Body of a single-port QSFP cage: it guides, stops, latches and shields a module. Millimetres from mouth (x), centre (y), board top (z).

- Module 18.35×8.5: stop x 48, 10 wide, 1.4 deep, pushed 60 N; side pockets x 18.1, z 6.1, pulled 125 N.
- Solderless in plated 1.05 holes: y −9.5, x 17.9/26.9/35.9/44.9/55.6; y 9.5, x 13.4/22.4/31.4/40.4/51.1.
- Connector 18.2 wide, 5.35 high, x 45.1–57.9.
- Panel cut-out 20×10.15.
- Floor plate 44.8×16.6×0.25, underside z 0.4; dovetail sockets 1.6–2.2 wide, 1.2 deep, x 2.4/6.9/13.4/22.4/31.4/40.4 (−y), 2.4/6.9/17.9/26.9/35.9 (+y).
- Contact springs 0.05 thick round the mouth; 0.8-wide tips pass outward at x 9.4–9.9, pitch 2.9, three per side, six above.
- Heat-sink boss 13.7 wide, x 15.9–47.8.
- Clip eyelets 3 long, x 22.4/42.8, lower edge z 6.94, pulling up.
- Light pipe: 1.1-square barbed pegs, y ±8.05, z 5.35; nib 1.4 wide, top z 11.2, post face x 11.0, pushed 20 N.
- 200,000 yearly.

Everything here can be cut and folded from one strip, so at 200,000 a year I use a progressive die and hard nickel silver, 0.25 mm thick, which needs no plating.

Ten eye-of-needle pins, 1.2 mm wide, close by 0.15 mm in their holes. Between them the walls fold in as lips with dovetails for the floor plate.

The stop tab leans back 3°, so the module bears near its root: 60 N on a 0.43 mm lever gives about 250 MPa, against a yield of 620. The latch tongues are 2.1 mm wide and carry 62.5 N each, 119 MPa along the strip. They must spring back after every module, hence the hard temper.

Lanced catches point down to hold the clip's eyelets, with stops below against pushing it too far. The window leaves the boss 0.15 mm a side. A bracket folded up from the roof takes the pipe's nib. The rear wall folds down, and its tabs are clinched round the corners.

CAD program (CadQuery, mm):

```python
"""Cage."""

import cadquery as cq
from math import cos, hypot, radians, sin, tan

T, BEND_R, EDGE_R, RELIEF, LAP_GAP = 0.25, 0.3, 0.15, 0.4, 0.02
LENGTH, PIN_ROWS, ROOF = 60.8, 19, 9.7
PORT_W, PORT_H = 18.65, 8.8  # QSFP cage, for a module of 18.35 x 8.5 (SFF-8661); the width is over the springs' bands and the guide ribs
GUIDE_L, GUIDE_W, GUIDE_Z, GUIDE_H = 10, 0.8, 7.1, (PIN_ROWS - T - PORT_W) / 2
HALF, FLOOR, CORNER = (PIN_ROWS + T) / 2, ROOF - PORT_H - 2 * T, BEND_R + T
MID = (ROOF + FLOOR) / 2
STOP_X, STOP_W, STOP_DROP, STOP_LEAN = 48, 10, 1.4, 3  # QSFP hard stop; it leans back, so that the module bears at its root
PINS_AHEAD = {-1: (30.1, 21.1, 12.1, 3.1, -7.6), 1: (34.6, 25.6, 16.6, 7.6, -3.1)}  # of the stop (SFF-8663)
PINS = {side: [STOP_X - ahead for ahead in row] for side, row in PINS_AHEAD.items()}
TAIL, PIN_W, NECK_W, NECK_L, POINT_W, EYE_W, EYE_L = 2.05, 1.2, 0.8, 0.2, 0.3, 0.6, 1.3  # for plated holes of 1.05
SHOULDER_W, FOOT_X = 3, 58.5
FLOOR_END, FLOOR_W, SEAM = 44.8, 16.6, 0.02  # the floor ends ahead of the host's connector
DOVETAIL_NECK, DOVETAIL_W, DOVETAIL_H = 1.6, 2.2, 1.2
DOVETAILS_X = {-1: (2.4, 6.9, 13.4, 22.4, 31.4, 40.4), 1: (2.4, 6.9, 17.9, 26.9, 35.9)}  # two at the mouth, the others between the pins
LATCH_TO_STOP, LATCH_ROOT, LATCH_Z, LATCH_W, LATCH_SLOT, LATCH_REACH, LATCH_R = 29.9, 12.3, 6.1, 2.1, 0.5, 0.55, 1  # QSFP side latches
LATCH_TIP, LATCH_BEND = STOP_X - LATCH_TO_STOP, LATCH_ROOT + LATCH_SLOT
WINDOW_X, WINDOW_W = 15.5, 14  # for the sink's boss
LANCE_L, LANCE_W, LANCE_RISE, CATCH_ROOT = 1.3, 2.6, 20, 8.2  # catches for the clip
GUARD_ROOT = 4.2  # stops under the clip: lanced, too low for a hood
REAR_X = LENGTH - T - LAP_GAP
REAR_BEND, REAR_HALF = REAR_X - CORNER, HALF - T - LAP_GAP - CORNER
FLANGE_L, FLANGE_H, CORNER_SLOT_Z, CORNER_SLOT_H = 3.2, 9, 2.8, 2.1
LOCK_END, LOCK_H = 59.2, CORNER_SLOT_H - 2 * T
STRAP_X, STRAP_Z, STRAP_L, STRAP_H, DIMPLE_X, DIMPLE_D, DIMPLE_H = 56.5, 3.4, 2.4, 2, 57.3, 0.4, 0.15
BRACKET_X, BRACKET_W, BRACKET_TOP, BRACKET_SILL = 11.1, 3.6, 11.75, 10.5  # its cut-out in the shield stays under 5 across
FINGER_PITCH = 2.9
SIDE_FINGERS = 3
WIDE_FINGERS = 6
TIP_SLOT_X, TIP_SLOT_L, TIP_SLOT_W, KEYWAY_L, KEYWAY_W = 9.3, 0.9, 1.2, 0.7, 0.3
SINK_X = 13.1
FIN_L = 1
FIN_GAP = 2
FIN_GROUPS = (4, 5, 6)
BAR_SLOT_W = 3
FIN_X = [(FIN_L + FIN_GAP) * (sum(FIN_GROUPS[:g]) + k) + g * (BAR_SLOT_W - FIN_GAP) for g, n in enumerate(FIN_GROUPS) for k in range(n)]
FIN_SLOTS = [((a + FIN_L + b) / 2, b - a - FIN_L) for a, b in zip(FIN_X, FIN_X[1:])]
BAR_X = [x for x, width in FIN_SLOTS if width == BAR_SLOT_W]
CLIP_X = SINK_X + sum(BAR_X) / 2
CATCH_PITCH = 20.4
CATCH_X = (CLIP_X - CATCH_PITCH / 2, CLIP_X + CATCH_PITCH / 2)
ARM_Y = 7.5
ARM_T = 1.1
ARM_TOP = 5.9
PEG_H = 1.1
PEG_PLAY = 0.1
BARB = 0.45
NIB_W = 1.4
NIB_TOP = 11.2
NIB_PLAY = 0.15


def strip(workplane, corners, radius, width):
    """Strip with one bend, from the corners of its middle line and its inside radius; the workplane halves its width."""
    start, bend, end = [cq.Vector(*corner) for corner in corners]
    u, v = (bend - start).normalized(), (end - bend).normalized()
    turn, middle = u.getAngle(v), radius + T / 2
    first, last = bend - u * (middle * tan(turn / 2)), bend + v * (middle * tan(turn / 2))
    centre = bend + (v - u) * (middle / sin(turn))
    crown = (bend - centre).normalized()
    a, b = (centre - first).normalized() * (T / 2), (centre - last).normalized() * (T / 2)
    return (
        workplane.polyline([start + a, first + a])
        .threePointArc(centre + crown * radius, last + b)
        .polyline([end + b, end - b, last - b], includeCurrent=True)
        .threePointArc(centre + crown * (radius + T), first - a)
        .polyline([start - a], includeCurrent=True)
        .close()
        .extrude(width / 2, both=True)
    )


def window(plane, origin, length, width, count=1):
    """Rounded window through a sheet, or a row of them, from the middle of the left side."""
    x, y, z = origin
    return (
        cq.Workplane(plane, origin=(x + length / 2, y, z))
        .rarray(1, FINGER_PITCH, 1, count)
        .box(length, width, T)
        .edges("|Z" if plane == "XY" else "|Y")
        .fillet(EDGE_R)
    )


def make_pin():
    """Eye-of-needle pin under its shoulder, which seats on the board at the origin."""
    top, shoulder = FLOOR + 2 * CORNER, SHOULDER_W / 2
    return (
        cq.Workplane("XZ")
        .polyline([
            (NECK_W / 2, -NECK_L), (NECK_W / 2, 0), (shoulder - NECK_L, 0), (shoulder, NECK_L), (shoulder, top),
            (-shoulder, top), (-shoulder, NECK_L), (NECK_L - shoulder, 0), (-NECK_W / 2, 0), (-NECK_W / 2, -NECK_L),
        ])
        .threePointArc((-PIN_W / 2, -TAIL / 2), (-POINT_W / 2, -TAIL))
        .lineTo(POINT_W / 2, -TAIL)
        .threePointArc((PIN_W / 2, -TAIL / 2), (NECK_W / 2, -NECK_L))
        .close()
        .moveTo(0, -TAIL / 2)
        .ellipse(EYE_W / 2, EYE_L / 2)
        .extrude(T / 2, both=True)
    )


def floor_space(height):
    """Room for the floor and its seam, with a socket for each dovetail of the walls' lips."""
    slope = (DOVETAIL_W - DOVETAIL_NECK) / 2 / DOVETAIL_H
    edge = FLOOR_W / 2 + SEAM
    neck = DOVETAIL_NECK / 2 - SEAM * (slope + hypot(1, slope))
    tip = neck + slope * DOVETAIL_H
    sockets = cq.Workplane()
    for side, row in DOVETAILS_X.items():
        for x in row:
            sockets = sockets.polyline([
                (x - neck, side * edge), (x + neck, side * edge),
                (x + tip, side * (edge - DOVETAIL_H)), (x - tip, side * (edge - DOVETAIL_H)),
            ]).close()
    return (
        cq.Workplane()
        .box(FLOOR_END, 2 * edge, height, centered=(False, True, False))
        .cut(sockets.extrude(height))
        .edges("|Z")
        .filter(lambda e: 1 < e.Center().x < FLOOR_END - 1 and abs(e.Center().y) < FLOOR_W / 2)
        .fillet(EDGE_R - SEAM)
        .edges("|Z")
        .filter(lambda e: 1 < e.Center().x < FLOOR_END - 1 and abs(e.Center().y) > FLOOR_W / 2)
        .fillet(EDGE_R + SEAM)
    )


def make_folded_cage():
    """The cage as cut and folded, without its lances and embosses."""
    roof, rear, peg_z = ROOF - T / 2, REAR_X - T / 2, ARM_TOP - PEG_H / 2
    port = (
        cq.Workplane(origin=(0, 0, MID))
        .box(REAR_BEND, 2 * (HALF - T), PORT_H, centered=(False, True, True))
        .edges("|X")
        .fillet(BEND_R)
    )
    cage = (
        cq.Workplane(origin=(0, 0, MID))
        .box(REAR_BEND, 2 * HALF, ROOF - FLOOR, centered=(False, True, True))
        .edges("|X")
        .fillet(CORNER)
        .cut(port)
    )
    # Slots in the roof for the tips of a wide spring
    cage = cage.cut(window("XY", (TIP_SLOT_X, 0, roof), TIP_SLOT_L, TIP_SLOT_W, WIDE_FINGERS))

    # Between the pins the walls fold in as lips, flush with the floor
    height = FLOOR + CORNER + T / 2
    cage = cage.cut(floor_space(height))
    cage = cage.cut(cq.Workplane(origin=(FLOOR_END, 0, 0)).box(LENGTH, 2 * HALF, height, centered=(False, True, False)))
    cage = cage.cut(
        cq.Workplane()
        .pushPoints([(x, side * HALF) for side, row in PINS.items() for x in row])
        .box(SHOULDER_W + 2 * RELIEF, HALF, height, centered=(True, True, False))
    )

    # The sink's window, the module's stop and the pipes' bracket
    cage = (
        cage.cut(window("XY", (WINDOW_X, 0, roof), STOP_X - WINDOW_X, WINDOW_W))
        .cut(window("XY", (STOP_X - CORNER - T, 0, roof), 2 * (CORNER + T), STOP_W + 2 * RELIEF))
        .cut(window("XY", (BRACKET_X - CORNER, 0, roof), BRACKET_TOP - ROOF + 2 * CORNER, BRACKET_W + 2 * RELIEF))
    )
    back = STOP_DROP * tan(radians(STOP_LEAN))
    stop = [(STOP_X + 1, roof), (STOP_X + (T - back) / 2, roof), (STOP_X + (T + back) / 2, ROOF - T - STOP_DROP)]
    cage = cage.union(strip(cq.Workplane("XZ"), stop, BEND_R, STOP_W))
    bracket = [(BRACKET_X - 1, roof), (BRACKET_X + T / 2, roof), (BRACKET_X + T / 2, BRACKET_TOP)]
    cage = cage.union(strip(cq.Workplane("XZ"), bracket, BEND_R, BRACKET_W))
    cage = cage.cut(
        cq.Workplane(origin=(BRACKET_X, 0, BRACKET_SILL))
        .box(T, NIB_W + 2 * NIB_PLAY, NIB_TOP + PEG_PLAY - BRACKET_SILL, centered=(False, True, False))
    )

    # Rear wall, folded down from the roof
    cage = cage.union(strip(cq.Workplane("XZ"), [(REAR_BEND - 1, roof), (rear, roof), (rear, 0)], BEND_R, 2 * REAR_HALF))

    pin = make_pin()
    for side, row in PINS.items():
        wall, outside = side * PIN_ROWS / 2, side * (PIN_ROWS / 2 + T + LAP_GAP)
        # Skirt behind the floor, and the pins
        skirt = max(FLOOR_END, row[-2] + SHOULDER_W / 2) + RELIEF
        cage = cage.union(
            cq.Workplane(origin=(skirt, wall, FLOOR)).box(REAR_BEND - skirt, T, 2 * CORNER, centered=(False, True, False))
        )
        for x in row:
            cage = cage.union(pin.translate((x, wall, 0)))

        # Flange that closes behind the rear wall, whose tab comes through the corner and is clinched on the outside
        flange = [(FOOT_X, wall), (LENGTH - T / 2, wall), (LENGTH - T / 2, side * (HALF - FLANGE_L))]
        cage = cage.union(strip(cq.Workplane(origin=(0, 0, FLANGE_H / 2)), flange, BEND_R, FLANGE_H))
        cage = cage.cut(
            cq.Workplane(origin=(LENGTH, side * HALF, CORNER_SLOT_Z)).box(2 * (CORNER + T), 2 * (CORNER + T), CORNER_SLOT_H)
        )
        lock = [(rear, side * (REAR_HALF - 1)), (rear, outside), (LOCK_END, outside)]
        cage = cage.union(strip(cq.Workplane(origin=(0, 0, CORNER_SLOT_Z)), lock, BEND_R, LOCK_H))

        # The hole for a pipe's peg and room for its barb
        cage = cage.cut(
            cq.Workplane(origin=(LENGTH - T / 2, side * (ARM_Y + (ARM_T - BARB) / 2), peg_z))
            .box(T, ARM_T + BARB + 2 * PEG_PLAY, PEG_H + 2 * PEG_PLAY)
        )
        cage = cage.cut(
            cq.Workplane(origin=(rear, side * (ARM_Y + ARM_T / 2), peg_z))
            .box(T, ARM_T + 2 * (BARB + PEG_PLAY), PEG_H + RELIEF)
        )

        # Slots for the spring's tips, slits beside the strap, and the module's latch in its window
        keyways = (
            cq.Workplane("XZ", origin=(TIP_SLOT_X, wall, MID))
            .rarray(1, FINGER_PITCH, 1, SIDE_FINGERS)
            .slot2D(2 * KEYWAY_L, KEYWAY_W)
            .extrude(T / 2, both=True)
        )
        strap_slits = (
            cq.Workplane("XZ", origin=(STRAP_X + STRAP_L / 2, wall, STRAP_Z))
            .rarray(1, STRAP_H + T, 1, 2)
            .slot2D(STRAP_L, T)
            .extrude(T / 2, both=True)
        )
        latch_slits = (
            cq.Workplane("XZ", origin=((LATCH_ROOT + LATCH_TIP) / 2, wall, LATCH_Z))
            .rarray(1, LATCH_W + LATCH_SLOT, 1, 2)
            .slot2D(LATCH_TIP - LATCH_ROOT, LATCH_SLOT)
            .extrude(T / 2, both=True)
        )
        cage = (
            cage.cut(window("XZ", (TIP_SLOT_X, wall, MID), TIP_SLOT_L, TIP_SLOT_W, SIDE_FINGERS))
            .cut(keyways)
            .cut(strap_slits)
            .cut(latch_slits)
            .cut(window("XZ", (LATCH_ROOT + LATCH_SLOT / 2, wall, LATCH_Z),
                        LATCH_TIP + LATCH_SLOT / 2 - LATCH_ROOT, LATCH_W + 2 * LATCH_SLOT))
        )
        latch = [(LATCH_ROOT - 1, wall), (LATCH_BEND, wall), (LATCH_TIP, wall - side * LATCH_REACH)]
        cage = cage.union(strip(cq.Workplane(origin=(0, 0, LATCH_Z)), latch, LATCH_R, LATCH_W))
    return cage


def emboss(side, y):
    """The guide rib and the strap's dimple, raised inwards from y."""
    rib = (
        cq.Workplane(cq.Plane(origin=(CLIP_X, side * y, GUIDE_Z), xDir=(1, 0, 0), normal=(0, -side, 0)))
        .slot2D(GUIDE_L + 2 * GUIDE_H, GUIDE_W + 2 * GUIDE_H)
        .extrude(GUIDE_H, taper=45)
    )
    dimple = cq.Solid.makeCone(
        DIMPLE_D / 2 + DIMPLE_H, DIMPLE_D / 2, DIMPLE_H, cq.Vector(DIMPLE_X, side * y, STRAP_Z), cq.Vector(0, -side, 0)
    )
    return rib, cq.Workplane(obj=dimple)


out, along = LANCE_L * sin(radians(LANCE_RISE)), LANCE_L * cos(radians(LANCE_RISE))
cage = make_folded_cage()
for side in PINS:
    wall = side * PIN_ROWS / 2
    # Catches that point down and hold the clip, stops that point up under it
    for root, way in ((CATCH_ROOT, -1), (GUARD_ROOT, 1)):
        lance = [(wall, root - way * T), (wall, root), (wall + side * out, root + way * along)]
        for x in CATCH_X:
            cage = cage.cut(cq.Workplane(origin=(x, wall, root + way * LANCE_L / 2)).box(LANCE_W + 2 * SEAM, T, LANCE_L))
            cage = cage.union(strip(cq.Workplane("YZ", origin=(x, 0, 0)), lance, EDGE_R, LANCE_W))
    # A rib guides the module, and the strap's dimple centres the cage on the host's connector
    for boss in emboss(side, HALF - T):
        cage = cage.union(boss)
    for hollow in emboss(side, HALF):
        cage = cage.cut(hollow)

result = cage
```
